One kind of rail is wanted for three places on each side of a robot car: on the floor, under the deck, and on top of the deck for users' equipment.

Positions count from the rail's rear end. All screws are M4.
- On the floor: screws from below at 43 and 253.
- Under the deck: screws from above at 24, 197 and 285.
- Both of these also hold a side panel, by screws from outside at 8 and 289, 10 mm from the floor or deck.
- On the deck: screws from below at 36 and 256. Users fix equipment at any point along the top.
- The bay leaves 309 mm of length.
- Load on the deck: half of a 22 kg payload, 108 N, anywhere along the rail.
- Number needed: 1,200 a year.

Three screw patterns on one part would mean a lot of drilling and two ways to fit it wrong. Slotted profile avoids both: M4 nuts slide to wherever a screw comes, on all four sides. Users get the same freedom on top.

The panel screws lie 10 mm from the floor or deck, so the section is 20 x 20 mm, with its slot at that height. I cut it to 295 mm. A 10 mm long nut under the last panel screw, at 289, then still lies fully inside the slot.

If the deck gave no support between the screws, 108 N in the middle of 220 mm would make 5.9 N m. With a section modulus of about 0.7 cm³ that is under 10 MPa in 6063. The rail is sawn from stock profile and has no drilled holes or threads.

The model, in CadQuery:

```python
"""Side rail."""

import cadquery as cq

PROFILE, CORE_D, CORE_FLAT, PROFILE_R = 20, 4.2, 3.9, 1.5
SLOT = [(3.1, 10), (3.1, 8.2), (5.5, 8.2), (5.5, 6.6), (2.8, CORE_FLAT)]
SIDE_RAIL = 295


def about_y(half):
    return half + [(-x, y) for x, y in reversed(half) if x]


def profile_outline():
    side = about_y(SLOT) + [(-PROFILE / 2, PROFILE / 2)]
    return [(x * c - y * s, x * s + y * c) for c, s in ((1, 0), (0, 1), (-1, 0), (0, -1)) for x, y in side]


result = (
    cq.Workplane("XY")
    .polyline(profile_outline())
    .close()
    .extrude(SIDE_RAIL)
    .edges("(<X or >X) and (<Y or >Y)")
    .fillet(PROFILE_R)
    .faces(">Z")
    .workplane(origin=(0, 0, SIDE_RAIL))
    .hole(CORE_D)
)
```
